- Connects a drone's landing leg to its skid; 480 a year.
- Datum: the skid's axis, with z up the leg, which stands square to the skid. The pair leans 21° from the vertical.
- Skid: carbon tube, 25 mm outside, 23 inside, that runs straight through. It has a 3.1 mm hole on its outward side, under the leg.
- Leg: carbon tube, 25 mm outside, 23 inside. Its end is at z = 15.1, and a 4.5 mm hole crosses it at z = 31, square to the skid.
- The floor is 16.5 mm below the skid's axis. Rubber caps at the skid's ends, the nearer one 150 mm from the leg, carry the weight, so this part must not touch the floor.
- The next fitting on the leg starts at z = 145.
- Hard landing: 640 N upward. Wet, cold and sunny places.

Three bores meet in this piece, which is slow to mill, and 480 a year can carry a simple mould with three slides. Glass-filled nylon, PA6-GF30, gives the stiffness and takes knocks.

The body is two crossing cylinders about 31 mm across, 52 mm long on the skid and 42 mm high on the leg. That leaves 1 mm to the floor at rest, which the caps alone can't keep in a hard landing. With 640 N at the cap and carbon of 70 GPa, the 150 mm of skid from tee to cap alone bends by 640 × 150³ / (3 × 70,000 × 5,440) = 1.9 mm, and the tee would strike the floor. So the skid's designer is asked for a rubber sole under the skid against each end of the tee: 30 mm long, 14 mm wide, as deep as the caps', of 80 Shore A, and glued on after the tee. The two soles take the landing beside the leg. Their 640 / (2 × 30 × 14) = 0.76 MPa squeezes about 5 mm of rubber, at 9 MPa, by 0.4 mm, and the tee stays 0.6 mm off the floor. Walls are mostly 2.5 to 3 mm, even enough to mould well. Under the leg's shoulder, beside its opening, they reach 4.8 mm and may hide a void, so the gate sits near there and the first mouldings are sawn through to look. The bores start at 25.1 mm and open by half a degree outward, so the slides pull free.

The leg stands on a shoulder round a 21 mm opening. A landing puts about 600 N on the tube's 75 mm² end: 8 MPa. Two flat bosses at z = 31 seat the washers of a cross bolt. A pin through a 3.05 mm hole places the tee on the skid, and glue holds both. Both holes are drilled in a jig.

The part in CadQuery (millimetres):

```python
"""Skid tee."""

import math
import cadquery as cq


def cos(degrees):
    return math.cos(math.radians(degrees))


def tan(degrees):
    return math.tan(math.radians(degrees))


CLEAR = {2.5: 2.9, 3: 3.4, 4: 4.5}
SLIP = 0.05                         # added to the pin's hole, so that the pin slides in
KEY_D = 3
BELLY_Z = 433                       # the drone's belly, above the floor
LEG_LENGTH = 421
SPLAY = 21
FITTING_D, FITTING_BORE = 31, 25.1
SKID_Z = FITTING_D / 2 + 1
LEG_TOP = (BELLY_Z - SKID_Z) / cos(SPLAY)
SOCKET_FLOOR = 10
LEG_FOOT = LEG_TOP - SOCKET_FLOOR - LEG_LENGTH
TEE_LENGTH, TEE_H, TEE_WAY, TEE_BOLT_Z, TEE_BOSS_D, TEE_BOSS_Y = 52, 42, 21, 31, 11, 16


def tee_cores():
    """The tee's three bores, each with half a degree of draft: two along the skid, one up the leg."""
    r, end = FITTING_BORE / 2, TEE_LENGTH / 2
    skid_r = r + end * tan(0.5)
    leg_r = r + (TEE_H - LEG_FOOT) * tan(0.5)
    skid = (
        cq.Workplane("XY")
        .polyline([(-end, 0), (-end, skid_r), (0, r), (end, skid_r), (end, 0)])
        .close()
        .revolve(360, (0, 0, 0), (1, 0, 0))
    )
    leg = (
        cq.Workplane("XZ")
        .polyline([
            (0, 0), (TEE_WAY / 2 - 0.2, 0), (TEE_WAY / 2, LEG_FOOT),
            (r, LEG_FOOT), (leg_r, TEE_H), (0, TEE_H),
        ])
        .close()
        .revolve(360, (0, 0, 0), (0, 1, 0))
    )
    return skid, leg


def tee_body():
    skid = cq.Workplane("YZ").circle(FITTING_D / 2).extrude(TEE_LENGTH / 2, both=True)
    leg = cq.Workplane("XY").circle(FITTING_D / 2 - 0.2).extrude(TEE_H)
    bosses = (
        cq.Workplane("YZ", origin=(0, 0, TEE_BOLT_Z))
        .polyline([
            (-TEE_BOSS_Y, 0), (-TEE_BOSS_Y, TEE_BOSS_D / 2), (0, TEE_BOSS_D / 2 + 0.5),
            (TEE_BOSS_Y, TEE_BOSS_D / 2), (TEE_BOSS_Y, 0),
        ])
        .close()
        .revolve(360, (0, 0, 0), (1, 0, 0))
    )
    return skid.union(leg).union(bosses)


tee = tee_body()
for core in tee_cores():
    tee = tee.cut(core)

bolt_hole = (
    cq.Workplane("XZ", origin=(0, 0, TEE_BOLT_Z))
    .circle(CLEAR[4] / 2)
    .extrude(TEE_BOSS_Y, both=True)
)
key_hole = cq.Workplane("XZ").circle((KEY_D + SLIP) / 2).extrude(-FITTING_D / 2)

result = tee.cut(bolt_hole).cut(key_hole)
```
